- The upright body of a short camera tower on a robot's deck.
- Datum: top face of the aluminium foot plate it stands on, centred over a 150 mm opening.
- Above: an aluminium dome with a straight rim, 240 mm outside diameter, starting 278 mm above the datum. The joint must look seamless.
- Side: the edge of a 6 mm aluminium plate that steadies a liquid tank meets the shell from 238 mm upward. In a jolt it pushes or pulls with about 170 N.
- Load: a 2.2 kg camera at 5 g, which is 110 N sideways about 510 mm above the datum.
- Rain and rinsing down.
- Yearly need: 60.

As a column the shell is hardly stressed. The camera's 110 N × 0.51 m = 56 N m on a tube of 240 × 2.5 mm gives about 0.5 MPa. The tank plate's push on the thin wall is local and remains to be tested. What counts is a wall that can be welded to its neighbours and dressed afterwards, and 2.5 mm leaves metal for grinding the top seam flush.

The shell is a plain cylinder, 278 mm long. It is cut from 5052-H32 sheet, about 746 mm long when flat, then rolled and closed with one upright seam. At 60 a year that needs no tool, and 5052 both rolls and welds well. Both ends are square: the lower stands on the foot, the upper butts against the dome's rim at the same outside diameter. There are no holes to seal. Powder coat follows after welding.

CAD program (CadQuery, mm):

```python
"""Tower shell."""

import cadquery as cq

PLINTH_TOP = 417
FOOT_T = 5
TOWER_D = 240
TOWER_T = 2.5
TOWER_TOP = 756
SHOULDER_R = 50
SKIRT = 6
FOOT_Z = PLINTH_TOP + FOOT_T

result = (
    cq.Workplane("XY")
    .circle(TOWER_D / 2)
    .circle(TOWER_D / 2 - TOWER_T)
    .extrude(TOWER_TOP - SHOULDER_R - SKIRT - FOOT_Z)
)
```
